Backup cells for a robot's encoders are changed from outside, through a 60 × 116 mm window in a connector plate at the back of the pedestal. Design the piece that closes this window and carries the cells and their board on its inner side, so that all come out together. From the window's middle, the plate has four M4 threads at 68 × 80 mm; seen from outside, a connector's flange ends 44.5 mm to the right, and the plate ends 52 mm to the left. The cell holder is 41 × 58 mm, with two M3 screws 30 mm apart along its length, and the board is 56 × 44 mm, with M3 standoffs at 47 × 35 mm. A 1.5 mm rubber gasket goes between the piece and the plate, against workshop dust. Yearly need: 300.

Both items must pass the window, so I stack them along its length: holder centred 27 mm below the middle, board 31 mm above. That leaves 2 mm at the window's sides beside the board, 2 mm below the holder and 7 mm between the two.

The hatch is a flat 78 × 128 mm plate, laser cut from 4 mm mild steel. It overlaps the window by 9 mm at the sides and 6 mm at the ends for the gasket, and stays 5.5 mm clear of the connector.

The plate's threads are only 80 mm apart along the length, so each end reaches 24 mm past its screws. The 4 mm thickness keeps those ends pressed on the rubber. It also gives the six M3 threads eight turns, so holder and board need no nuts.

CAD program (CadQuery, mm):

```python
"""Battery hatch. The origin is the window's middle, on the hatch's inner side; seen from outside, x points left and y down."""

import cadquery as cq

CLEAR = {3: 3.4, 4: 4.5, 5: 5.5, 6: 6.6, 8: 9, 10: 11, 12: 13.5}
SHEET = 4  # steel plates and lids
HATCH = (78, 128)
HATCH_SCREWS = (68, 80)
HOLDER_AT = (0, 27)
HOLDER_SCREWS = ((0, 15), (0, -15))
BOARD_AT = (0, -31)
BOARD_SCREWS = (47, 35)
TAP = 3  # M3, tapped through

result = (
    cq.Workplane("XY")
    .box(*HATCH, SHEET, centered=(True, True, False))
    .edges("|Z")
    .fillet(6)
    .faces(">Z")
    .workplane(origin=(0, 0, SHEET))
    .rarray(*HATCH_SCREWS, 2, 2)
    .hole(CLEAR[4])
    .faces(">Z")
    .workplane(origin=(*HOLDER_AT, SHEET))
    .pushPoints(HOLDER_SCREWS)
    .hole(TAP)
    .faces(">Z")
    .workplane(origin=(*BOARD_AT, SHEET))
    .rarray(*BOARD_SCREWS, 2, 2)
    .hole(TAP)
)
```
